Design the landing leg that stands under each motor of a folding drone; the same piece should serve all four corners, 2,000 a year. It turns on a 3.96 mm shoulder screw, where washers leave it 3 mm of thickness. From that pivot the ground is 103 mm below and the foot belongs 25 mm outboard, under the motor. When open, it stops against the underside of the motor's seat, 9 mm above the pivot and reaching outboard from about x = 9.2. A sprung catch then snaps in beneath it, its top 4.5 mm above the pivot and its nose at x = 10.4. It folds 90° inward, where a 3 mm pin fixed in it ends the travel in a groove of the arm; with the leg open, the pin sits 5.5 mm from the pivot, 45° up on the inboard side. Standing load is 20 N, and a broken leg should cost little.

All contacts lie in one plane, so the leg is a flat blade: 3 mm 6061-T6 sheet, laser cut, without bends. The laser can't hold the 0.04 mm of play on the screw, so both holes are cut small and reamed, to 4 and 3 mm. The leg works from either face, so one shape fits every corner; the stop pin is pressed in from the side needed.

Standing the foot 25 mm outboard makes the weight hold the leg open. The horn above the pivot meets the seat 10.3 mm out, with 20 x 25 / 10.3 = 49 N. Its underside is a ledge 4.7 mm above the pivot, 0.2 clear of the catch, which overlaps it by 2.6 mm and blocks folding.

A head of 8.5 mm radius surrounds the 4 mm pivot hole and the pin's hole. The shank leans 14.3° and is 8.3 mm wide.

Across its thickness the blade is weak: 276 MPa x 12.5 mm³ / 88 mm = 39 N at the foot bends it for good. I accept that in a cheap piece held by one screw.

The model, in FreeCAD:

```python
"""Leg. Flat about its pivot: x along the arm, y up. One piece for all corners; the stop pin is pressed in from either face."""

import math
import FreeCAD as App
import Part
from FreeCAD import Vector


def cos(a):
    return math.cos(math.radians(a))


def sin(a):
    return math.sin(math.radians(a))


def polar(r, a, about=(0, 0)):
    return (about[0] + r * cos(a), about[1] + r * sin(a))


MID_Z = 85  # above the ground; the arm's heights below are measured from here
ARM_L = 166
SHELF_TOP = 27.5
LEG_PIVOT = (141, 18)
LEG_T = 3
LEG_HEAD_R = 8.5
FOOT_W, LEG_LEAN, LEG_KNEE, HORN_X, THROAT = 8.6, 14.3, 18, 10.8, (11.2, -3)
SHOULDER_D = 4
STOP_PIN_D = 3
STOP_PIN_R = 5.5
STOP_PIN_ANGLE = 135
LEDGE_X, LEDGE_ROOT_X, LEDGE_GAP = 13, 9.4, 0.2  # the horn's underside, which the catch props
CATCH_Z = 19.4
CATCH_H = 6.2
SEAT_KEY = 0.5
SEAT_Z = SHELF_TOP - SEAT_KEY  # on the arm


def belt(discs):
    """The face inside a belt that runs anticlockwise round discs (x, y, r); r < 0 is a hollow, r = 0 a corner."""
    runs = []
    for (x0, y0, r0), (x1, y1, r1) in zip(discs, discs[1:] + discs[:1]):
        way = math.degrees(math.atan2(y1 - y0, x1 - x0) - math.asin((r1 - r0) / math.hypot(x1 - x0, y1 - y0)))
        runs.append((polar(r0, way - 90, (x0, y0)), polar(r1, way - 90, (x1, y1)), way))
    edges = []
    for (x, y, r), (_, arrives, before), (leaves, ends, after) in zip(discs, runs[-1:] + runs, runs):
        turn = (after - before) % 360 - 360 * (r < 0)
        if r:
            middle = polar(r, before + turn / 2 - 90, (x, y))
            edges.append(Part.Arc(Vector(*arrives, 0), Vector(*middle, 0), Vector(*leaves, 0)).toShape())
        edges.append(Part.LineSegment(Vector(*leaves, 0), Vector(*ends, 0)).toShape())
    return Part.Face(Part.Wire(edges))


floor, foot, horn, ledge = -MID_Z - LEG_PIVOT[1], ARM_L - LEG_PIVOT[0], SEAT_Z - LEG_PIVOT[1], CATCH_Z + CATCH_H / 2 + LEDGE_GAP - LEG_PIVOT[1]
shank = lambda side, y: foot + side * FOOT_W / 2 - (y - floor) * sin(LEG_LEAN) / cos(LEG_LEAN)
foot_discs = [(shank(side, floor + 0.8) - side * 0.8, floor + 0.8, 0.8) for side in (-1, 1)]
knee = lambda side, r: (*polar(side * r, LEG_LEAN, (shank(side, -LEG_KNEE), -LEG_KNEE)), -r)
horn_discs = [(*THROAT, -4), (LEDGE_ROOT_X + 1, ledge - 1, -1), (LEDGE_X - 0.5, ledge + 0.5, 0.5), (HORN_X - 0.5, horn - 0.5, 0.5), (HORN_X - 4, horn - 2, 2)]
leg = belt([*foot_discs, knee(1, 30), *horn_discs, (0, 0, LEG_HEAD_R), knee(-1, 20)]).extrude(Vector(0, 0, LEG_T))
leg = leg.cut(Part.makeCylinder(SHOULDER_D / 2, LEG_T))
leg = leg.cut(Part.makeCylinder(STOP_PIN_D / 2, LEG_T, Vector(*polar(STOP_PIN_R, STOP_PIN_ANGLE), 0)))

result = leg
Part.show(result)
```
